A vertical propeller blows down onto the middle of an underwater hull. We need a deflector that sends that wash outward over the two side pods and off the depth sensor. One per vehicle, 200 a year.

Heights count from the hull's axis, lengths from its bow end. The part rests on a hexagon at height 51.4, 24 mm across flats, round a 20 mm neck centred at 70 mm. A rubber ring snaps into the neck 1.1 mm above that seat. The sensor stands at 42 mm and reaches height 49.9. From 101 mm aft there is a block 22 mm wide with 6 mm corner radii and its underside at height 51.6, which may be used to stop the part turning. The pods are 52 mm across, their axes 80 mm to each side at height 0; forward of 17 mm they carry lamp domes that must stay clear.

The wash pushes with up to 7 N. Sea water, 0 to 50 °C.

Seven newtons on a part this size needs only sheet. I take 1 mm clear PET, cut flat by laser and bent hot over a form, so no mould is needed. The thickness also fits the 1.1 mm under the rubber ring.

The middle stays flat for 28 mm and rests on the hexagon, which is 27.7 mm across corners. With a flat of only 24 mm, corners that point sideways would stand 0.17 mm into the bends. From the flat two wings, 76 mm long, slope down at 19°. Their tips end just outside the pods' axes, 1.7 mm above the pods' skin. Under full wash a wing bends by more than that and comes to rest on the pod, which then supports it.

The sheet runs from 28 to 108 mm. It covers the sensor unbroken, 1.5 mm above its top, and stays behind the lamp domes.

The neck's hole is 20.4 mm. A notch at the stern edge straddles the block with 0.2 mm on each side and keeps the part from turning. The wings' outer corners are rounded to 6 mm.

CAD program (CadQuery, mm):

```python
"""Flow splitter. A clear gable that leads the vertical thruster's wash over the pods, and keeps it off the depth sensor.
Its z counts from the seat on the hexagon, 51.4 above the hull's axis; its y runs aft from the hull's bow end."""

import math
import cadquery as cq

well_y = 70  # vertical thruster
neck_d = 20
splitter_t = 1
splitter_y, splitter_top, splitter_wing, splitter_angle, splitter_bend, splitter_corner = (28, 108), 14, 76, 19, 10, 6  # the flat takes the hexagon's corners, 27.7 across
splitter_play = 0.2  # round the boss, and round the cable block, which keeps it from turning
block_w = 22
block_y = (101, 180)
block_corner = 6


def splitter_cutouts():
    boss = cq.Workplane("XY").center(0, well_y).circle(neck_d / 2 + splitter_play).extrude(splitter_t)
    block = (
        cq.Workplane("XY")
        .center(0, sum(block_y) / 2)
        .rect(block_w + 2 * splitter_play, block_y[1] - block_y[0] + 2 * splitter_play)
        .extrude(splitter_t)
        .edges("|Z")
        .fillet(block_corner)
    )
    return boss.union(block)


a = math.radians(splitter_angle)
on_bend = lambda r, a: (splitter_top + r * math.sin(a), r * math.cos(a) - splitter_bend)
at_tip = lambda p: (p[0] + splitter_wing * math.cos(a), p[1] - splitter_wing * math.sin(a))
under, over = on_bend(splitter_bend, a), on_bend(splitter_bend + splitter_t, a)

splitter = (
    cq.Workplane("XZ", origin=(0, splitter_y[1], 0))
    .lineTo(splitter_top, 0)
    .threePointArc(on_bend(splitter_bend, a / 2), under)
    .lineTo(*at_tip(under))
    .lineTo(*at_tip(over))
    .lineTo(*over)
    .threePointArc(on_bend(splitter_bend + splitter_t, a / 2), (splitter_top, splitter_t))
    .lineTo(0, splitter_t)
    .close()
    .extrude(splitter_y[1] - splitter_y[0])
    .faces(">X")
    .edges("#Y")
    .fillet(splitter_corner)
    .mirror("YZ", union=True)
    .cut(splitter_cutouts())
)

result = splitter
```
